Body of a screw-driven axis, bolted on edge to the front of a moving beam. Measure from the drive end (x), the middle (y) and the underside (z). Length 602 mm, 200 a year, indoors with dust.

- Rails: 9 wide, 560 long from x = 32, at y = ±23.5, z = 6; M3 every 20 from x = 42.
- Guide blocks (underside z = 8) and carriage (underside z = 14): ±34 wide up to z = 24.5, screw heads included, ±27.6 up to 53, ±25 up to 59, ±38.5 above.
- Ball screw on z = 31. Its end blocks take M3 at (y, z) = (±36, 31), (±36.5, 4.5) and 4 mm dowels at (±30.5, 3.6).
- Beam: M5 screws from below at x = 50, 217, 384, 551, y = ±6.5; 5 mm dowels at x = 130, 470, y = 0.
- Cover band 57 × 0.1 at z = 57.3, on magnet strips 2.5 × 1.
- Sensors: M3 at y = -36, z = 39, x = 107, 114, 151, 158, 533, 540. Lead distributor: M3 at x = 24, 41, z = 25, on the -y side.
- Load: 10 kg head, tipping the rails with 11 N m.

One constant section has to guide, cover and carry, so it is a 6063-T6 extrusion, 82 wide and 58 high, sawn and then machined.

The channel is ±35 wide at the bottom, where the guide blocks run, and ±28.5 above. That leaves room outside for the shoulder at z = 39, which takes the sensors. Both shoulders also have a row of M3 threads every 100 mm.

The floor is 7.2 mm thick, little for an M5 thread that carries the head. Between the rails I leave a rib 21 wide, up to z = 11, under the ball screw, and the beam's screws get 11 mm of thread there. The two 5 mm dowel holes end inside this rib.

The rail seats are milled to z = 6. One rail is pushed against its shoulder at y = 28; the other has 0.3 mm of room and follows the carriage. The dowel holes in both milled ends set the screw's bearings true to the rails.

The model, in CadQuery:

```python
"""Y profile."""

import math
import cadquery as cq

BOTH = (-1, 1)
PITCH = {3: 0.5}  # ISO metric coarse
DRILL_POINT = 118
SHORT_TAP = 8  # depth of the M3 threads in the shoulders

LENGTH, HALF, SHOULDER, EDGE = 602, 41, 39, 1
NECK, MOUTH, HEIGHT = 31.5, 26, 58
GROOVE, LINE, BAND_ROW = 20, 52, 28.5
INSIDE = [(28.5, 33.5), (35, 27), (35, 7.2), (10.5, 7.2), (10.5, 11), (0, 11)]
END_SCREW, END_SCREW_LENGTH, END_SCREW_GRIP = 3, 16, 8.5
END_SCREWS = [(36, 31), (36.5, 4.5)]
END_DOWELS = (30.5, 3.6)
RAIL_WIDTH, RAIL_PITCH, RAIL_FROM, RAIL_LENGTH = 9, 20, 32, 560
RAILS = (-23.5, 23.5)
SEAT, SEAT_WIDE = 6, 17
SENSOR_ROW, SENSORS = 36, (83, 127, 509)
SENSOR_PLATE_SCREWS = (24, 31)
DISTRIBUTOR, DISTRIBUTOR_SCREWS, LEAD_ROW = 20, (4, 21), 25

SCORE = (2, 0.6)  # wide, deep
HOLE_PITCH = 100  # of the holes in every shoulder
Y_HOLE_FIRST, Y_HOLE_ROW = 45, 37
Y_MOUNT, Y_MOUNT_ROW, Y_DOWELS, Y_DOWEL_DEEP = (50, 217, 384, 551), 6.5, (130, 470), 7
BAND_RECESS, BAND_PLAY = 0.7, 0.5  # the band lies in a recess in the lips
RIM_BREAK = 0.3  # on the edge of that recess
MAGNET, LIP = (2.5, 1), 4  # the strips that hold the band down: wide, thick; the lips' depth
RAIL_FLOAT = 0.3  # of the second rail of a pair, which is lined up by the carriage
END_DOWEL = 4
END_DOWEL_DEEP = 10 / 2 + 0.5
Y_RIB = INSIDE[-1][1]


def blind_hole(r, depth, core, drilled):
    """What one hole takes away, along z from its mouth."""
    point = core / math.tan(math.radians(DRILL_POINT / 2))
    rim = [(0, 0), (r, 0), (r, depth), (core, depth)]
    if drilled > depth:
        rim.append((core, drilled))
    rim.append((0, drilled + point))
    return cq.Workplane("XZ").polyline(rim).close().revolve(360, (0, 0, 0), (0, 1, 0)).val()


def tapped(screw, depth):
    pitch = PITCH[screw]
    return blind_hole(screw / 2, depth, screw / 2 - pitch / 2, depth + 3 * pitch)


def reamed(d, depth):
    return blind_hole(d / 2, depth, d / 2 - 0.1, depth)


def holes(shape, plane, mouths):
    """A set of like holes, going into the part along the plane's normal."""
    return cq.Workplane(plane).pushPoints(mouths).eachpoint(lambda loc: shape.moved(loc), True)


def score(y, z):
    wide, deep = SCORE
    return [(y, z - wide / 2), (y - deep, z - wide / 4), (y - deep, z + wide / 4), (y, z + wide / 2)]


# Each lip has a recess for the band, and a step for a magnet strip.
rim, step, bed = BAND_ROW + BAND_PLAY, MOUTH + MAGNET[0], HEIGHT - BAND_RECESS
outside = [(0, 0), (HALF - 0.5, 0), (HALF, 0.5), *score(HALF, GROOVE),
           (HALF, SHOULDER - EDGE), (HALF - EDGE, SHOULDER), (NECK, SHOULDER),
           *score(NECK, LINE), (NECK, HEIGHT - 1), (NECK - 1, HEIGHT)]
lip = [(rim + RIM_BREAK, HEIGHT), (rim, HEIGHT - RIM_BREAK), (rim, bed), (step, bed),
       (step, bed - MAGNET[1]), (MOUTH, bed - MAGNET[1]), (MOUTH, HEIGHT - LIP), (INSIDE[0][0], HEIGHT - LIP)]
half = outside + lip + INSIDE
outline = half + [(-y, z) for y, z in reversed(half) if y]

body = cq.Workplane("YZ").polyline(outline).close().extrude(LENGTH)

# Each rail's milled seat, from its free side to its shoulder. Only the master rail bears on that.
seat_rows = [RAILS[0] - RAIL_WIDTH / 2 - RAIL_FLOAT + SEAT_WIDE / 2,
             RAILS[1] + RAIL_WIDTH / 2 - SEAT_WIDE / 2]
body = body.cut(
    cq.Workplane("XY", origin=(0, 0, SEAT))
    .pushPoints([(LENGTH / 2, y) for y in seat_rows])
    .rect(LENGTH, SEAT_WIDE)
    .extrude(2)
)

# rails
rail_holes = [(RAIL_FROM + RAIL_PITCH / 2 + k * RAIL_PITCH, y)
              for y in RAILS for k in range(RAIL_LENGTH // RAIL_PITCH)]
body = body.cut(cq.Workplane("XY").pushPoints(rail_holes).circle(3 / 2).extrude(SEAT))

# near end and far end; the dowels set the ball screw's bearings true to the rails
near_end = cq.Plane(origin=(0, 0, 0), xDir=(0, 1, 0), normal=(1, 0, 0))
far_end = cq.Plane(origin=(LENGTH, 0, 0), xDir=(0, -1, 0), normal=(-1, 0, 0))
end_screw = tapped(END_SCREW, END_SCREW_LENGTH - END_SCREW_GRIP + 1.5)
end_dowel = reamed(END_DOWEL, END_DOWEL_DEEP)
for end in (near_end, far_end):
    body = body.cut(holes(end_screw, end, [(s * y, z) for y, z in END_SCREWS for s in BOTH]))
    body = body.cut(holes(end_dowel, end, [(s * END_DOWELS[0], END_DOWELS[1]) for s in BOTH]))

# distributor
body = body.cut(
    cq.Workplane("XZ", origin=(0, -HALF, 0))
    .pushPoints([(DISTRIBUTOR + x, LEAD_ROW) for x in DISTRIBUTOR_SCREWS])
    .circle(3 / 2)
    .extrude(-(HALF - max(y for y, _ in INSIDE)))
)

# shoulder; seen from above, the plane's y runs towards -y
shoulder = cq.Plane(origin=(0, 0, SHOULDER), xDir=(1, 0, 0), normal=(0, 0, -1))
shoulder_holes = [(x, s * Y_HOLE_ROW) for x in range(Y_HOLE_FIRST, LENGTH, HOLE_PITCH) for s in BOTH]
sensor_screws = [(at + x, SENSOR_ROW) for at in SENSORS for x in SENSOR_PLATE_SCREWS]
body = body.cut(holes(tapped(3, SHORT_TAP), shoulder, shoulder_holes + sensor_screws))

# mount
body = body.cut(
    cq.Workplane("XY")
    .pushPoints([(x, s * Y_MOUNT_ROW) for x in Y_MOUNT for s in BOTH])
    .circle(5 / 2)
    .extrude(Y_RIB)
)

# dowels
body = body.cut(holes(reamed(5, Y_DOWEL_DEEP + 0.5), cq.Plane.XY(), [(x, 0) for x in Y_DOWELS]))

result = body
```
